Design the bracket that holds touch display and control board behind the sloping front of a thermal cycler.

The display face is centred at y -119, z 174 (mm, y rearward, z above the bench) and lies 29 degrees from level. On it, u runs across, v up the slope, and depth square to it.

- Display, 260 g: four M3 bosses at u ±66, v ±34 end at depth 18. A 6 x 12.5 socket at u 56, v -8 reaches depth 21 and takes a plug from behind.
- Control board, 90 x 64, behind the display: M3 holes at u -45/35, v -37/17.
- Chassis: two upright walls, outer faces 156 apart, front edge at y -72. M3 screws come from inside it at y -62, z 120/140, through slots that allow 1 mm of travel either way, square to the display.

The display is pressed against the housing before those screws are tightened. A finger taps it with about 1 N. 1,500 a year.

Display and board sit back to back, so one plate between them can carry both. Two arms bring the load to the chassis. That makes a U, laser cut and folded from 2 mm galvanised sheet.

The plate's front face lies at depth 18, where the display bosses end, and its screws come from behind. The board hangs on 10 mm standoffs pressed into 4.2 mm holes. The display's socket reaches through the plate, so a 14 x 22 mm opening there gives room for the plug.

The arms slide over the chassis walls. At 156 mm apart inside, just what the walls measure outside, they would have no play: folded widths vary by some tenths, and many brackets would bind. So the inside width is 157 mm, 0.5 mm more on each side; the screws then draw the arms in to the walls. The screws come from inside the chassis, so the arms carry clinched M3 nuts. While the screws are slack, the whole bracket can follow the display up to the housing.

The display's 260 g, the bracket's own 350 g and about 50 g for the board weigh 6.5 N; with the finger this makes about 7.5 N, taken at the display's centre, 57 mm in front of the screws. With the screws 20 mm apart this is 7.5 x 57 / 20 = 21 N, shared by both sides. The sheet is far stronger than that.

The model, in CadQuery:

```python
"""Console. Carries display and control board behind the window"""

import cadquery as cq

SLOPE = 29
SEAM_Y = -62.5
SEAM_Z = 205.5
SCREEN = cq.Location((0, SEAM_Y, SEAM_Z), (1, 0, 0), SLOPE) * cq.Location((0, -65, 0))
SHEET = 2
BAY_X = 76
SIDE_X = BAY_X + SHEET
ARM_X = SIDE_X + 0.5  # play to slide over the chassis; the screws draw the arms in
CONSOLE_SCREWS = [(-62, 140), (-62, 120)]
CLINCH = {3: (4.2, 6.3, 1.5), 4: (5.4, 7.9, 2)}  # self-clinching nuts: hole, body, height
CONSOLE_DEPTH = 18
DISPLAY_SCREWS = [(x, y) for x in (-66, 66) for y in (-34, 34)]
CONTROL_HOLES = [(x, y) for x in (-40, 40) for y in (-27, 27)]
CONTROL = (-5, -10)
DISPLAY_SOCKET = (56, -8)

under = SCREEN * cq.Location((0, 0, -CONSOLE_DEPTH - SHEET / 2))


def corner(v, n):
    """Side view (y, z) of a point on the sloping sheet."""
    return (under * cq.Location((0, v, n))).toTuple()[0][1:]


# Sheet bent square at an inside radius of one thickness
inside = (
    cq.Workplane("XY", origin=(0, 0, -90))
    .box(2 * ARM_X, 92, 90 - SHEET / 2, centered=(True, True, False))
    .edges("|Y and >Z")
    .fillet(SHEET)
)
socket = (
    cq.Workplane("XY")
    .box(14, 22, 4)
    .edges("|Z")
    .fillet(3)
    .translate((*DISPLAY_SOCKET, 0))
)
top = cq.Workplane("XY", origin=(0, 0, SHEET / 2))
sheet = (
    cq.Workplane("XY", origin=(0, 0, -90))
    .box(2 * (ARM_X + SHEET), 92, 90 + SHEET / 2, centered=(True, True, False))
    .edges("|Y and >Z")
    .fillet(2 * SHEET)
    .cut(inside)
    .cut(socket)
    .copyWorkplane(top)
    .pushPoints(DISPLAY_SCREWS)
    .hole(3.4)
    .copyWorkplane(top)
    .center(*CONTROL)
    .pushPoints(CONTROL_HOLES)
    .hole(4.2)
)

# A side view (y, z), drawn out to both sides
side = (
    cq.Workplane("YZ")
    .polyline([
        corner(-46, 5),
        corner(-46, -14),
        (-62, 110),
        (-53, 114),
        (-53, 146),
        corner(46, -14),
        corner(46, 5),
    ])
    .close()
    .extrude(220, both=True)
)
screws = (
    cq.Workplane("YZ")
    .pushPoints(CONSOLE_SCREWS)
    .circle(CLINCH[3][0] / 2)
    .extrude(100, both=True)
)

result = cq.Workplane(obj=sheet.val().moved(under)).intersect(side).cut(screws)
```
